- Carries the drive pawl inside a cable cutter's channel-shaped handle, and moves with the handle.
- Datum: z = 0 is the back plate's face.
- Rear cheek: 6 mm hole, z = -2.25 to -0.25.
- Pawl: 6 mm bore, z = 0.1 to 5.1. It swings on the pin and must stay in line with the rim it pushes.
- Front cheek: 7 mm hole, z = 9.75 to 11.75.
- A torsion spring of 7.4 mm inside diameter sits round the pin between the pawl and the front cheek.
- The assembled handle moves between flat surfaces at z = -2.5 and z = 12, which cover both ends of the pin throughout its travel.
- Thrust from the pawl: up to 8.2 kN, at every squeeze.
- It is put in from the front. Greased; 10,000 a year.

The surfaces at both ends can keep the pin in place, so it needs no head, ring or press fit. It runs from z = -2.25 to 11.75, with 0.25 mm of play at each end.

The rear part is 5.97 mm in diameter and passes through the rear cheek and the pawl. A 6.97 mm collar starts at z = 5.2, 0.1 mm in front of the pawl. It keeps the pawl from drifting forward, carries the spring and fills the front cheek's hole.

The pawl sits nearer the rear cheek, which takes about two thirds of the load. Peak bending is about 17 Nm at 8.2 kN, or 810 MPa in the 5.97 mm part. That rules out soft steel. I use 42CrMo4, headed to the two diameters, hardened to 52 HRC and ground.

The inside corner where the collar starts has a 0.3 mm radius. A sharp corner there would see 14.6 Nm of bending, or 700 MPa, and more than double that locally, so repeated squeezes would crack the pin. The radius brings the local peak down to about 1,300 MPa, below yield at 52 HRC; the pin's life at full thrust is still to be tested.

The radius starts at z = 4.9, inside the pawl's bore. I'm asking the pawl's designer for a 0.3 mm chamfer on the bore's front edge to clear it.

The model, in CadQuery:

```python
"""Pawl pin. It is captive between the plates; its collar carries the spring and keeps the pawl in line with the rim."""

import cadquery as cq

SHEAR_GAP = 0.1
ROOM = 12
RUN = 0.03  # play of a ground pin in its bore
SEAT = 2.5
PAWL_T = 5
PAWL_PIN_D = 6
PAWL_COLLAR_D = 7
CORNER_R = 0.3  # where the collar starts; the pawl's bore needs a 0.3 chamfer to clear it
PAWL_FRONT, PAWL_PIN_ENDS = SHEAR_GAP + PAWL_T, (0.25 - SEAT, ROOM - 0.25)

small, large, step = (PAWL_PIN_D - RUN) / 2, (PAWL_COLLAR_D - RUN) / 2, PAWL_FRONT + 0.1
back, front = PAWL_PIN_ENDS

result = (
    cq.Workplane("XY", origin=(0, 0, back))
    .circle(small)
    .extrude(step - back)
    .faces("<Z")
    .chamfer(0.2)
    .union(
        cq.Workplane("XY", origin=(0, 0, step))
        .circle(large)
        .extrude(front - step)
        .faces(">Z")
        .chamfer(0.2)
    )
    # Of all the edges, only the inside corner lies wholly in this box
    .edges(cq.selectors.BoxSelector((0.1 - large, 0.1 - large, step - 0.1), (large - 0.1, large - 0.1, step + 0.1), boundingbox=True))
    .fillet(CORNER_R)
)
```
